The power and control electronics of an underwater vehicle lie dry in a cylinder closed by two end caps. This is the cylinder's body.

Datum: each end face, measured inward.

- The caps' shoulders stand 300 mm apart and are 100 mm across.
- Each cap's spigot is 95.5 mm in diameter for the first 8 mm and 93.94 mm from there to 20 mm. It carries an 88 × 3.5 mm O-ring centred at 14 mm.
- Each cap has four radial M3 threads at 5 mm, at 45 degrees and every 90 from there.
- The electronics run on 165 V, so the tube must be earthed. The caps are, and are also wired to a zinc anode in the water. A countersunk toothed washer, 0.2 mm thick, lies under the head of each M3 screw; both are stainless steel.
- Two clamps with 100 mm bores, 20 mm wide, grip the outside at 130 and 275 mm from the bow end.
- A guide disc 92 mm across slides in from one end.
- Water presses from outside with 3 MPa.
- The O-rings must pass the screw holes unharmed.
- The electronics' heat goes to the water; salt water, 60 a year.

Outside pressure and the 92 mm disc set the wall between them. The tube is turned from 6061, black anodised against salt water, and conducts heat well.

Outside 100 mm and bore 93 mm leave a 3.5 mm wall. Even taken as endlessly long, such a tube buckles only at about 2E/(1-ν²) × (3.5 / 96.5)³ = 7 MPa. The seats for the O-rings are bored to 94 mm over 22 mm, where the wall is 3 mm and the hoop stress 52 MPa.

Each mouth is opened to 95.6 mm for the first 8 mm. The O-ring therefore passes the screw holes without rubbing on their edges, then meets a 20 degree lead-in that squeezes it into the seat. The wall at the mouth is only 2.2 mm, but it lies outside the seal, with water on both sides.

That is still enough to sink an M3 countersunk head, 1.9 mm deep. There are four at each end. The toothed washer under each head bites through the anodising and so earths the tube; it lifts the head by 0.3 mm. Its teeth bare aluminium to salt water beside stainless steel; there the zinc anode, joined to the tube through the caps and screws, corrodes in the tube's place.

CAD program (OpenSCAD, mm):

```openscad
// Housing tube.

$fn = 96;

SCREW_D = 3;
CLEAR = 3.4;
SINK = 2.24;  // ISO 10642 head over thread diameter
EDGE = 0.5;  // lead-in chamfer
SEAL_LEAD = 2.2;  // 20 degree lead-in for an O-ring
SEAL_FLARE = 1.6;
MOUTH_L = 8;
MOUTH_EDGE = 0.3;
TUBE_D = 100;
TUBE_WALL = 3.5;
TUBE_L = 300;
TUBE_BORE = TUBE_D - 2 * TUBE_WALL;
TUBE_SEAT = 94;
TUBE_SEAT_L = 22;
LID_T = 8;
LID_SCREW_Z = 13;
LID_SCREWS = 4;

// The half section of a turned piece through corners [diameter, z].
module half_section(corners) {
    polygon([for (c = corners) [c[0] / 2, c[1]]]);
}

// A clearance hole for an ISO 10642 screw, down from z = 0.
module countersunk(d, clear, depth) {
    rotate_extrude()
        half_section([
            [0, 0.5],
            [SINK * d + 1, 0.5],
            [clear, (clear - SINK * d) / 2],
            [clear, -depth],
            [0, -depth]
        ]);
}

// Places round a cylinder whose z points outward.
module radial(d, z, count, start = 90) {
    for (k = [0 : count - 1])
        rotate([0, 0, start + k * 360 / count])
            translate([d / 2, 0, z])
                rotate([0, 90, 0])
                    children();
}

// Corners of one end of the tube, from the bore out to the outside.
wide = TUBE_SEAT + SEAL_FLARE;
end = [
    [TUBE_BORE, TUBE_SEAT_L + 1],
    [TUBE_SEAT, TUBE_SEAT_L],
    [TUBE_SEAT, MOUTH_L + SEAL_LEAD],
    [wide, MOUTH_L],
    [wide, MOUTH_EDGE],
    [wide + 2 * MOUTH_EDGE, 0],
    [TUBE_D - 2 * EDGE, 0],
    [TUBE_D, EDGE]
];

difference() {
    rotate_extrude($fn = 192)
        half_section(concat(
            end,
            [for (i = [len(end) - 1 : -1 : 0]) [end[i][0], TUBE_L - end[i][1]]]
        ));
    for (z = [LID_SCREW_Z - LID_T, TUBE_L + LID_T - LID_SCREW_Z])
        radial(TUBE_D, z, LID_SCREWS, 45)
            countersunk(SCREW_D, CLEAR, TUBE_WALL + 1);
}
```
